- Pushes a robot's bumper outward and interrupts a light beam when the bumper is hit.
- Datum: pivot axis; x along the lever, y toward the bumper, mm.
- Pivot: a fixed plastic post 4.4 across, with 3.3 between its shoulder and a washer.
- The bumper's inner wall touches at about (36.6, 10.5) and turns the lever by 5 to 6°.
- A compression spring, 5 outside and 0.5 wire, pushes toward +y at x 16 with about 3 N; its end lies at y −2.5.
- The light barrier's slot is 4.4 wide, centred on x 32.3, open at y −14 and closed at y −19.
- One shape must serve the left and right sides. 300,000 a year.
- Dry, indoors, no grease.

The lever must turn freely without grease on a plastic post, so I mould it in acetal. It must be black, coloured with carbon black: a flag of natural or white acetal, 1.5 mm thick, lets some of the barrier's infrared through, and a hit could go unnoticed. Everything is one flat outline 3 mm thick. Turned over, it fits the other side, and one mould covers both.

The eye has a 4.7 mm bore, 0.3 mm looser than the post, and the thickness leaves 0.3 mm between shoulder and washer. The arm is 5 mm wide and bends out to a round nose of 2.5 mm radius, which can slide along the bumper's wall as it turns.

A 2.2 mm wide peg stands 3.5 mm into the spring. Its diagonal of 3.7 mm fits the spring's 4 mm bore. The flag is 1.5 mm wide and ends at y −14.5, just inside the slot. A full push carries it about 3 mm deeper, still short of the slot's floor.

Bending is slight: about 1.3 N at the nose, 20 mm from the spring, gives 2 MPa in the 5 × 3 mm arm.

The model, in build123d:

```python
"""Bumper lever. Flat, so that it serves either side; the nose bears on the bumper and the flag breaks a light beam."""

import math
from build123d import *

LEVER_T = 3
LEVER_NOSE = (36, 8.05)
LEVER_SPRING_AT = 16
LEVER_FLAG_AT = 33
BREAKER_IN = 16
CUT = Mode.SUBTRACT


def sin(degrees):
    return math.sin(math.radians(degrees))


def cos(degrees):
    return math.cos(math.radians(degrees))


def polar(r, angle, about=(0, 0)):
    return about[0] + r * cos(angle), about[1] + r * sin(angle)


def outline(points, r=0):
    with BuildSketch() as sketch:
        Polygon(*points, align=None)
        if r:
            fillet(sketch.vertices(), r)
    return sketch.sketch


def rect(x0, x1, y0, y1, r=0):
    return outline([(x0, y0), (x1, y0), (x1, y1), (x0, y1)], r)


def hull(*circles):
    """The outline round circles (x, y, r), listed anticlockwise."""
    ways = [math.degrees(math.atan2(b[1] - a[1], b[0] - a[0]) - math.acos((a[2] - b[2]) / math.dist(a[:2], b[:2]))) for a, b in zip(circles, circles[1:] + circles[:1])]
    with BuildSketch() as sketch:
        with BuildLine():
            for k, a in enumerate(circles):
                b, start, end = circles[(k + 1) % len(circles)], ways[k - 1], ways[k]
                ThreePointArc(polar(a[2], start, a), polar(a[2], start + (end - start) % 360 / 2, a), polar(a[2], end, a))
                Line(polar(a[2], end, a), polar(b[2], end, b))
        make_face()
    return sketch.sketch


with BuildPart() as lever:
    with BuildSketch(Plane.XY.offset(-LEVER_T / 2)):
        Circle(4.5)
        add(hull((0, 0, 2.5), (30, 0, 2.5)))
        add(hull((30, 0, 2.5), (*LEVER_NOSE, 2.5)))
        add(rect(LEVER_SPRING_AT - 1.1, LEVER_SPRING_AT + 1.1, -6, 0))
        add(rect(LEVER_FLAG_AT - 0.75, LEVER_FLAG_AT + 0.75, 1.5 - BREAKER_IN, 3))
        Circle(2.35, mode=CUT)
    extrude(amount=LEVER_T)

result = lever.part
```
